Each of the four vertical guide rods in a robot's lift needs an end stop at its foot, which strikes the lower end of a linear bush and halts the deck's upward travel. The rod is 20 mm thick with an M6 thread in its end. The bush is a sealed ball bush: at its end only the steel sleeve, from about 27 to 32 mm in diameter, can take a blow, and inside that lie the seal and the ball cage. The lift can push with 3 kN, and two rods may have to take all of it. At the deck's lower hard stop the floor plate lies 8 mm below the rod's end. That makes 800 a year, in a dry, closed chassis.

The bush pushes the rim down while the screw's head holds the middle, so the part works as a small plate in bending. The outside diameter is 32 mm, which covers the whole sleeve. A washer of 28 mm would overlap the steel by only about 0.5 mm all round, and drive the load into the seal and the ball cage. The seal of the bush that is bought must sit back inside the sleeve's end.

At 1,500 N and 32 mm across, with 9.5 mm from the head's edge to the middle of the contact, 4 mm of S235 sees about 160 MPa, 70% of its yield. A button head of about 3.3 mm under it still fits in the 8 mm above the floor plate.

A flat disc with a 6.6 mm hole needs no machining. It is laser cut from sheet, tumbled to take off the burr that would mark the bush, and zinc plated.

CAD program (CadQuery, mm):

```python
"""Stop washer."""

import cadquery as cq

CLEAR = {3: 3.4, 4: 4.5, 5: 5.5, 6: 6.6, 8: 9, 10: 11}
STEEL = 4
STOP_WASHER_D = 32  # covers the whole end of the bush's steel sleeve


washer = (
    cq.Workplane("XY")
    .circle(STOP_WASHER_D / 2)
    .circle(CLEAR[6] / 2)
    .extrude(STEEL)
)

result = washer
```
